A robot's base joint needs a last mechanical stop, and this pin is it: it must survive the motor, but give way in a crash before the castings do.

It stands upright in the aluminium base, 94 mm from the joint's axis. Datum: the floor of a slot 16 wide and 26 deep, which runs round the axis and lets the pin lean over by 13° of joint travel either way. Below the floor is a boss 44 deep. A lug on the turning part strikes a bought polyurethane bush (bore 11.7, outside 16, length 14) that the pin carries, centred 38 above the floor. The lug's lower edge is 31.5 above the floor.

The drive's peak torque is 395 N m and must do no harm. A crash brings about 207 J, and the castings should see no more than 15 kN. A bent pin is replaced. Make 400 a year.

The drive's peak gives 395 / 0.094 = 4.2 kN on the bush. At the slot's floor that is 4.2 kN × 38 mm = 160 N m, and a Ø15 shank sees 480 MPa. Mild steel would bend, so the pin is 42CrMo4, turned, then quenched and tempered to between 20 and 24 HRC, where it yields at some 650 MPa. That leaves it tough enough to fold instead of snapping.

I expect it to begin to fold at about 10 kN. As it leans away, the lug comes to bear with its lower edge, and the lever shrinks from 38 to 31.5 mm. With the whole section at the steel's tensile strength, about 835 MPa at 24 HRC, the pin holds 15³ / 6 × 835 = 470 N m, so the force ends at about 470 / 31.5 = 14.9 kN, just under the castings' limit. A harder temper would pass it. At 12 kN on average the crash energy takes about 17 mm, or 10.5° of travel, which the slot allows; a test must confirm both force and travel.

The shank is ground 0.03 over its Ø15 hole and pressed in to the full 44. At the drive's peak the highest pressure on the aluminium is then about 58 MPa. A 1 mm chamfer leads it into the hole. Above the shank a Ø12 head, 15 long, stretches the bush's 11.7 bore and so holds it.

The part in CadQuery (millimetres):

```python
"""J1 stop pin."""

import cadquery as cq

J1_PIN, J1_PIN_SEAT, J1_PIN_FREE, J1_PIN_HEAD, J1_PIN_GRIP = 15, 44, 31, (12, 15), 0.03

# z = 0 is the floor of its slot; the shank is ground.
result = (
    cq.Workplane("XY", origin=(0, 0, -J1_PIN_SEAT))
    .circle((J1_PIN + J1_PIN_GRIP) / 2)
    .extrude(J1_PIN_SEAT + J1_PIN_FREE)
    .faces("<Z")
    .chamfer(1)
    .faces(">Z")
    .workplane()
    .circle(J1_PIN_HEAD[0] / 2)
    .extrude(J1_PIN_HEAD[1])
    .faces(">Z")
    .chamfer(1)
)
```
